This door shuts the front of a switch box to IP20 without a gasket, indoors, and must open at least 120 degrees. From a datum at mid-height in the plane of the rim, the box is 204 high and runs from 206.5 left to 217.5 right; two hinge leaves 21 wide, 61 above and below the middle, offer their weld faces 220 left, and their fixed halves cross from box to pin 9.8 behind the rim. At the right a latch head, 2.5 thick and centred 213.5 out, reaches from 5 above to 13 below the middle and slides up 4.5 to let go, while an interlock catch with two 4.2 mm holes, 8.5 apart, must sit exactly at 120 right and 88 below; 2,000 covers are needed a year.

IP20 without a gasket asks for an overlap, so the cover is a shallow lid of 1.2 mm DC01, 440 x 209, punched on a turret and bent. Its flanges are 16 deep and lap the rim by 14.8 mm, with 1.3 mm of air at top, bottom and right. They also stiffen the sheet. At about 1.05 kg it is light enough to hang on two small hinges.

The flange on the hinge side is only 10.5 deep. One of 16 would run into the fixed hinge halves, 9.8 mm behind the rim; this one ends 0.5 mm in front of them.

The latch slot is 20 high and 4.4 wide. At rest the latch head reaches 3 mm past its lower end and holds the cover. Slid up, the head lies from 9.5 above to 8.5 below the middle and passes through.

Two dimples, 4 across and 0.4 high, enter the catch's holes and place it for spot welding without a jig. Powder coat follows the welding.

The part in OpenSCAD (millimetres):

```openscad
// Cover. x points right, y up and z to the front, away from the box.
// z = 0 is the cover's outer face, 1.2 in front of the plane of the rim.

$fn = 96;

COVER_L = 440;
COVER_W = 209;
COVER_T = 1.2;
COVER_R = 1;
COVER_FLANGE = 16;
HINGE_FLANGE = 10.5;
DIMPLE_D = 4;
DIMPLE_H = 0.4;
DIMPLE_PITCH = 8.5;
DIMPLE_X = 120;
DIMPLE_Y = -88;
SLOT_X = 213.4;
SLOT_W = 4.4;
SLOT_L = 20;

corner = COVER_T + COVER_R;
eps = 0.01;

// A rectangle under y = 0, with its two upper corners rounded.
module round_top(width, height, radius) {
    hull() {
        for (side = [-1, 1])
            translate([side * (width / 2 - radius), -radius])
                circle(r = radius);
        translate([-width / 2, -height])
            square([width, height - radius]);
    }
}

// The section of the folded sheet, with its left flange down to -first.
module folded(across, first) {
    difference() {
        round_top(across, COVER_FLANGE, corner);
        translate([0, -COVER_T])
            round_top(across - 2 * COVER_T, COVER_FLANGE, COVER_R);
        translate([-across / 2 - 1, -COVER_FLANGE - 1])
            square([across / 2, COVER_FLANGE + 1 - first]);
    }
}

module dimple_locations() {
    for (side = [-1, 1])
        translate([DIMPLE_X + side * DIMPLE_PITCH / 2, DIMPLE_Y, 0])
            children();
}

difference() {
    union() {
        rotate([90, 0, 0])
            linear_extrude(height = COVER_W - 2 * corner, center = true)
                folded(COVER_L, HINGE_FLANGE);
        rotate([90, 0, 90])
            linear_extrude(height = COVER_L - 2 * corner, center = true)
                folded(COVER_W, COVER_FLANGE);
        // they locate the catch for welding
        dimple_locations()
            translate([0, 0, -COVER_T - DIMPLE_H])
                cylinder(d = DIMPLE_D, h = COVER_T);
    }
    translate([SLOT_X - SLOT_W / 2, -SLOT_L / 2, -COVER_T - eps])
        cube([SLOT_W, SLOT_L, COVER_T + 2 * eps]);
    dimple_locations()
        translate([0, 0, -DIMPLE_H])
            cylinder(d = DIMPLE_D, h = DIMPLE_H + eps);
}
```
